Cable clips have to stand off the castings of a robot arm at six places. One standard post should serve them all, which makes 6,000 a year.

- It screws into a blind M10 thread, 17 mm deep, in a machined spot at least 24 mm across.
- Its far end is 66 mm above that spot and takes one or two clip plates, 2 mm each, under an M6 × 12 screw.
- A clip's ring may hang back beside the post. The ring is up to 43 mm high, and its near side is 10 mm from the post's axis.
- If a hose snags, it may pull 500 N sideways at the end.
- Some threads are hard to reach with a spanner.
- The surroundings are wet and full of grinding dust.

A hanging ring leaves only 10 mm beside the axis, so the upper 48 mm of the post is 14 mm thick. The snag load bends it there with 500 × 48 = 24,000 N mm, which gives 89 MPa.

Below that the post widens to a 22 mm foot, which sits flat on the casting. Its 0.8 mm chamfer leaves it bearing out to a radius of 10.2 mm. To keep the foot from tipping, the stud needs about 500 × 66 / 10.2 = 3,200 N of tension. The stud is cut back to 7.6 mm under the foot so that the thread runs out cleanly, and I choose 42CrMo4 for that neck.

The stud is 14 mm long and stops short of the thread's bottom. A 6 mm cross hole through the foot takes a bar for tightening where no spanner fits. The M6 thread at the end is 12 mm deep. Everything is turned from bar, then drilled, tapped and nickel-plated.

The model, in CadQuery:

```python
"""Short post."""

import math
import cadquery as cq

PITCH = {6: 1, 10: 1.5}
POST_FOOT, POST_D, POST_NECK, SHORT_POST_L = 22, 14, 48, 66
edge = 0.8

# A threaded end under z = 0, with its relief.
d, length = 10, 14
relief_d = d - 1.6 * PITCH[d]
shoulder = SHORT_POST_L - POST_NECK

piece = (
    cq.Workplane("XZ")
    .polyline([
        (0, -length),
        (d / 2 - edge, -length),
        (d / 2, -length + edge),
        (d / 2, -2 * PITCH[d]),
        (relief_d / 2, -2 * PITCH[d]),
        (relief_d / 2, 0),
        (POST_FOOT / 2 - edge, 0),
        (POST_FOOT / 2, edge),
        (POST_FOOT / 2, shoulder - edge),
        (POST_FOOT / 2 - edge, shoulder),
        (POST_D / 2, shoulder),
        (POST_D / 2, SHORT_POST_L - edge),
        (POST_D / 2 - edge, SHORT_POST_L),
        (0, SHORT_POST_L),
    ])
    .close()
    .revolve(360, (0, 0), (0, 1))
)

# end: tapped hole, with the drilled hole and its point below the thread
tap_d, tap_depth = 6, 12
drill_d, drill_depth = tap_d - PITCH[tap_d], tap_depth + 2 * PITCH[tap_d]
point_angle = 140
tip_depth = drill_depth + drill_d / 2 / math.tan(math.radians(point_angle / 2))
tapped = (
    cq.Workplane("XZ", origin=(0, 0, SHORT_POST_L))
    .polyline([
        (0, -tip_depth),
        (drill_d / 2, -drill_depth),
        (drill_d / 2, -tap_depth),
        (tap_d / 2, -tap_depth),
        (tap_d / 2, 0),
        (0, 0),
    ])
    .close()
    .revolve(360, (0, 0), (0, 1))
)

# tommy hole
tommy_hole = cq.Workplane("YZ", origin=(0, 0, 9)).circle(6 / 2).extrude(POST_FOOT, both=True)

result = piece.cut(tapped).cut(tommy_hole)
```
